Where the 2 mm side sheet of a rover's frame meets a 3 mm end plate at a right angle, a piece inside the corner joins them and keeps the frame square. Measured from the line where the two inner faces meet, two M5 screws come through the side sheet at 42 mm and two through the end plate at 30 mm, each pair 32 mm apart in height; nobody can hold a nut behind them. The side sheet's flanges leave 60 mm of height. On a 30 degree cross slope the upper works push sideways with about 100 N, shared by four corners. Twelve pieces a year, exposed to meltwater.

With no access behind the screws, the piece must carry its own threads. Stock 6061-T6 angle, 50 x 50 x 6, does that with a saw cut and a drilling jig; folded sheet would need pressed-in nuts as well.

The 6 mm leg gives M5 seven turns of thread. The 50 mm legs leave 8 mm from the outer pair of holes to the edge. A length of 48 mm leaves 8 mm beyond each hole and fits between the flanges with 6 mm free at each end, clear of their bends. The sideways push is small: 25 N a corner, and over a frame height of about 64 mm that is 1.6 N m, or 50 N on screws 32 mm apart.

The part in CadQuery (millimetres):

```python
"""Corner angle."""

import cadquery as cq

ANGLE_LEG, ANGLE_T, ANGLE_L, ANGLE_SIDE_HOLE, ANGLE_END_HOLE, ANGLE_SPAN = 50, 6, 48, 42, 30, 32

ANGLE_HOLES = [[(along, s * ANGLE_SPAN / 2) for s in (-1, 1)] for along in (ANGLE_SIDE_HOLE, ANGLE_END_HOLE)]


def angle_section(w, h, t):
    return [(0, 0), (w, 0), (w, t), (t, t), (t, h), (0, h)]


def holes(points, d, plane):
    """Cylinders at points of a plane, long enough to pass through the angle."""
    return cq.Workplane(plane).pushPoints(points).circle(d / 2).extrude(ANGLE_LEG, both=True)


angle = (
    cq.Workplane("XY")
    .polyline(angle_section(ANGLE_LEG, ANGLE_LEG, ANGLE_T))
    .close()
    .extrude(ANGLE_L / 2, both=True)
    .cut(holes(ANGLE_HOLES[0], 5, "XZ"))
    .cut(holes(ANGLE_HOLES[1], 5, "YZ"))
)

result = angle
```
